This part carries the cutting tips of a 60 mm hole saw for steel and joins them to a hand drill's 10 mm three-jaw chuck, which needs 16 mm to grip; 20,000 a year must pass on 20 N m, 600 N of feed and 200 N sideways 22 mm ahead of the cutting plane, and stop on the hole's edge at least 24 mm behind it. Measured back from that plane, it holds twelve carbide tips (radius 27 to 30 mm, 2.3 mm thick, 5.65 mm long, round-footed, leaning 15 degrees clockwise seen from behind), gives an ejector spring with a 6.8 mm mean rear coil a floor at 29.3 mm, and seats a 5.97 mm pilot drill whose rear end lies at 47.8 mm and whose flat meets an M6 x 8 set screw at 42.3 mm. Chips must escape outward, and a 54 mm disc fit inside.

Torque, feed and stop all pass through this part, so I make it in one piece of C45: forged near to shape, turned from both ends, milled, and hardened at the shank.

- **Shank:** 10 mm, with three flats 0.8 mm deep against slipping. The side push bends the 8.4 mm core to 200 × 83 / (π × 8.4³ / 32) = 285 MPa.
- **Hub:** 22 mm across, which gives the M6 screw more than one diameter of thread beside the pilot's 6 H7 bore.
- **Stop:** a 61 mm flange, whose cone meets a 60 mm hole 27 mm behind the cutting plane.
- **Cup:** 54.6 mm inside, to clear the disc. The wall is 1.6 mm thick, and a 59.2 mm band backs the tips yet stays inside their cut.
- **Teeth:** round-bottomed seats 2.5 mm wide leave 0.1 mm a side for braze. A 5 mm gullet with a floor sloping outward leads chips into a scallop that runs past the band.

CAD program (FreeCAD, mm):

```python
"""Body; heights run forward from the end of the shank, and the cutting plane lies at 80.85."""

import FreeCAD as App
import Part
from FreeCAD import Vector
from math import radians, tan

CUT_D = 60
SHANK_D, SHANK_Z, SHANK_CHAMFER = 10, 20, 1.5  # for a 10 mm three-jaw drill chuck
FLATS, FLAT_R, FLAT_Z, FLAT_END_R, FLAT_PHASE = 3, 4.2, 25.2, 8, 20
NECK_D, NECK_FILLET, SHOULDER_FILLET = 12.5, 1.2, 0.6
HUB_D, HUB_Z, HUB_ROUND = 22, 26, 2
FLANGE_D, FLANGE_Z, FLANGE_TOP, FLANGE_CHAMFER = 61, 45.2, 53, 0.5  # stops on the edge of the finished hole
WALL_D, WALL_Z, WALL_TOP = 57.8, 55.5, 71.5
BAND_D, BAND_Z, RIM_Z = 59.2, 73.3, 79.5
CUP_D, FLOOR_Z, FLOOR_FILLET = 54.6, 51.5, 1.5  # inside of the cup
BORE_D, BORE_Z, BORE_CHAMFER = 6, 33, 0.3  # H7 seat of the pilot
DRILLED_D, REAMED_Z = 5.8, 33.5  # the reamer stops short of the bottom
SCREW_D = 6
SCREW_Z = 38.5
TEETH, RAKE, FOOT_X, FOOT_Z = 12, 15, -2.1, 76.8
TIP_W, TIP_T, TIP_H = 3, 2.3, 4.5
BRAZE_GAP = 0.1  # capillary gap at the tip's back, foot and face
GULLET_W, GULLET_AHEAD, GULLET_UP, GULLET_RAMP, SCALLOP_DOWN = 5, 2.3, 2.5, 35, 4
SEAT_W = TIP_T + 2 * BRAZE_GAP
TIP_R = (CUT_D - TIP_W) / 2
AXIS = Vector(0, 0, 1)
UPRIGHT = App.Rotation(Vector(1, 0, 0), 90)  # y turns up, z turns to the front
SEAT = App.Placement(Vector(FOOT_X, -TIP_R, FOOT_Z),
                     App.Rotation(Vector(0, 1, 0), RAKE) * UPRIGHT)  # x ahead, y along the tip, z outward


def slot(x, y, length, width):
    """A slot along y, with its middle at x, y."""
    r = width / 2
    top, bottom = y + length / 2 - r, y - length / 2 + r
    return Part.Face(Part.Wire([
        Part.Arc(Vector(x + r, top, 0), Vector(x, top + r, 0), Vector(x - r, top, 0)).toShape(),
        Part.LineSegment(Vector(x - r, top, 0), Vector(x - r, bottom, 0)).toShape(),
        Part.Arc(Vector(x - r, bottom, 0), Vector(x, bottom - r, 0), Vector(x + r, bottom, 0)).toShape(),
        Part.LineSegment(Vector(x + r, bottom, 0), Vector(x + r, top, 0)).toShape(),
    ]))


def open_slot(x, y, width):
    """A slot with its round end at x, y, which runs up and out past the rim."""
    return slot(x, TIP_H, 2 * (TIP_H - y) + width, width)


def ring(shape, diameter, z):
    """The circular edges of this diameter at this height."""
    return [e for e in shape.Edges
            if isinstance(e.Curve, Part.Circle)
            and abs(e.Curve.Radius - diameter / 2) < 1e-5
            and abs(e.Curve.Center.z - z) < 1e-5]


def turned_body():
    """The body as it leaves the lathe."""
    section = [(0, 0), (SHANK_D / 2, 0), (SHANK_D / 2, SHANK_Z), (NECK_D / 2, SHANK_Z), (NECK_D / 2, HUB_Z),
               (HUB_D / 2, HUB_Z), (HUB_D / 2, FLANGE_Z), (FLANGE_D / 2, FLANGE_Z), (FLANGE_D / 2, FLANGE_TOP),
               (WALL_D / 2, WALL_Z), (WALL_D / 2, WALL_TOP), (BAND_D / 2, BAND_Z), (BAND_D / 2, RIM_Z),
               (CUP_D / 2, RIM_Z), (CUP_D / 2, FLOOR_Z), (BORE_D / 2, FLOOR_Z), (BORE_D / 2, REAMED_Z),
               (DRILLED_D / 2, REAMED_Z), (DRILLED_D / 2, BORE_Z), (0, BORE_Z), (0, 0)]
    face = Part.Face(Part.makePolygon([Vector(r, 0, z) for r, z in section]))
    body = face.revolve(Vector(), AXIS, 360)
    body = body.makeChamfer(SHANK_CHAMFER, ring(body, SHANK_D, 0))
    body = body.makeChamfer(FLANGE_CHAMFER, ring(body, FLANGE_D, FLANGE_Z))
    body = body.makeChamfer(BORE_CHAMFER, ring(body, BORE_D, FLOOR_Z))
    body = body.makeFillet(SHOULDER_FILLET, ring(body, SHANK_D, SHANK_Z))
    body = body.makeFillet(SHOULDER_FILLET, ring(body, HUB_D, FLANGE_Z))
    body = body.makeFillet(NECK_FILLET, ring(body, NECK_D, HUB_Z))
    body = body.makeFillet(HUB_ROUND, ring(body, HUB_D, HUB_Z))
    body = body.makeFillet(FLOOR_FILLET, ring(body, CUP_D, FLOOR_Z))
    # the seam of the round faces goes where a flat and a tooth space remove it
    return body.rotated(Vector(), AXIS, -60)


def make_body():
    """Cup, stop flange, hub and shank in one piece of steel."""
    flat = slot(0, 0, 2 * FLAT_Z, 2 * FLAT_END_R).extrude(Vector(0, 0, HUB_D / 2))
    flat.Placement = App.Placement(Vector(0, -FLAT_R, 0), UPRIGHT)

    # seat, through the wall
    seat = open_slot(0, 0, SEAT_W).translated(Vector(0, 0, -TIP_W)).extrude(Vector(0, 0, 2 * TIP_W))
    # gullet; its floor is a ramp that leads the chip out into the scallop
    ramp = Vector(0, tan(radians(GULLET_RAMP)), -1).normalize()
    gullet = open_slot(GULLET_AHEAD, GULLET_UP, GULLET_W).extrude(ramp * TIP_W)
    # scallop, as deep as the middle of the tip
    scallop = open_slot(GULLET_AHEAD, -SCALLOP_DOWN, GULLET_W).extrude(Vector(0, 0, TIP_W))
    tooth_space = seat.fuse(gullet).fuse(scallop).removeSplitter()
    tooth_space.Placement = SEAT

    screw_hole = Part.makeCylinder(SCREW_D / 2, HUB_D, Vector(0, 0, SCREW_Z), Vector(0, 1, 0))
    screw_hole = screw_hole.rotated(Vector(), AXIS, FLAT_PHASE)

    body = turned_body()
    for i in range(FLATS):
        body = body.cut(flat.rotated(Vector(), AXIS, FLAT_PHASE + i * 360 / FLATS))
    for i in range(TEETH):
        body = body.cut(tooth_space.rotated(Vector(), AXIS, i * 360 / TEETH))
    return body.cut(screw_hole).removeSplitter()


result = make_body()
Part.show(result)
```
